When a robot couples to a tool plate, one pin fixes where the plate sits. Its place on the plate is already set; this brief covers the pin itself, measured from the plate's face.

- It is held in an aluminium plate 12.5 mm thick, in a through hole of 5.500 to 5.508 mm, and must stay tight from -35 to 80 °C.
- It enters a hardened 4.5 H7 bush in the robot half, 9 mm deep. Play may be 0.045 mm at most.
- Nothing wider than the bush may stand above the plate's face.
- It must find the bush from 0.8 mm off, and not jam if the plate arrives tilted.
- Side load: 630 N, up to 2 mm above the face.
- Life: three million couplings, with a film of grease.

Sliding wear and a close fit call for hardened, ground steel: O1, turned first.

The shank is 10 mm long and ground to 5.519 to 5.524 mm, so it is 0.011 to 0.024 tight. At 80 °C the aluminium hole outgrows it by about 0.004 mm, which leaves about 0.007 at the least. A 15 degree lead-in starts it straight.

The working end is 4.47 mm, giving 0.03 to 0.042 mm of play. It keeps that size only to 2 mm above the shoulder, then eases to 4.1 mm, so a tilted plate can right itself. The last 1.6 mm is a cone down to 2.4 mm, which catches 1.05 mm of offset. The end is 7.7 mm above the shoulder, which is pressed just under the plate's face.

At the shoulder an R0.5 grinding relief leaves a 4.1 mm neck. There, 630 N on a 1.6 mm lever gives about 150 MPa.

The model, in CadQuery:

```python
"""Round pin. z = 0 is its shoulder, which sits 0.1 under the plate's face."""

import cadquery as cq
from math import radians, sqrt, tan

RELIEF_R = 0.5
PIN_BUSH, PIN_H, PIN_TIP_D, PIN_TAPER, PIN_BORE = 4.5, 7.7, 2.4, 1.6, 5.5
PIN_SHANK, PIN_TIGHT, PIN_LEAD, PIN_LEAD_ANGLE = 10, 0.024, 0.8, 15  # H6/s5 in the body, which stays tight when warm
PIN_PLAY = 0.03
PIN_LAND, PIN_NOSE_D = 2, 4.1  # full size only this high, then eased up to the cone, so that a tilted plate can't jam
PIN_NECK_D = 4.1  # grinding relief at the shoulder
PIN_D, PIN_SHANK_D = PIN_BUSH - PIN_PLAY, PIN_BORE + PIN_TIGHT

shank_r = PIN_SHANK_D / 2
relief_x = PIN_NECK_D / 2 + RELIEF_R
relief_top = RELIEF_R + sqrt(RELIEF_R**2 - (relief_x - PIN_D / 2) ** 2)

result = (
    cq.Workplane("XZ")
    .moveTo(0, -PIN_SHANK)
    .lineTo(shank_r - PIN_LEAD * tan(radians(PIN_LEAD_ANGLE)), -PIN_SHANK)
    .lineTo(shank_r, PIN_LEAD - PIN_SHANK)
    .lineTo(shank_r, 0)
    .lineTo(relief_x, 0)
    # Grinding relief at the shoulder
    .threePointArc((PIN_NECK_D / 2, RELIEF_R), (PIN_D / 2, relief_top))
    .lineTo(PIN_D / 2, PIN_LAND)
    .lineTo(PIN_NOSE_D / 2, PIN_H - PIN_TAPER)
    .lineTo(PIN_TIP_D / 2, PIN_H)
    .lineTo(0, PIN_H)
    .close()
    .revolve(360, (0, 0), (0, 1))
)
```
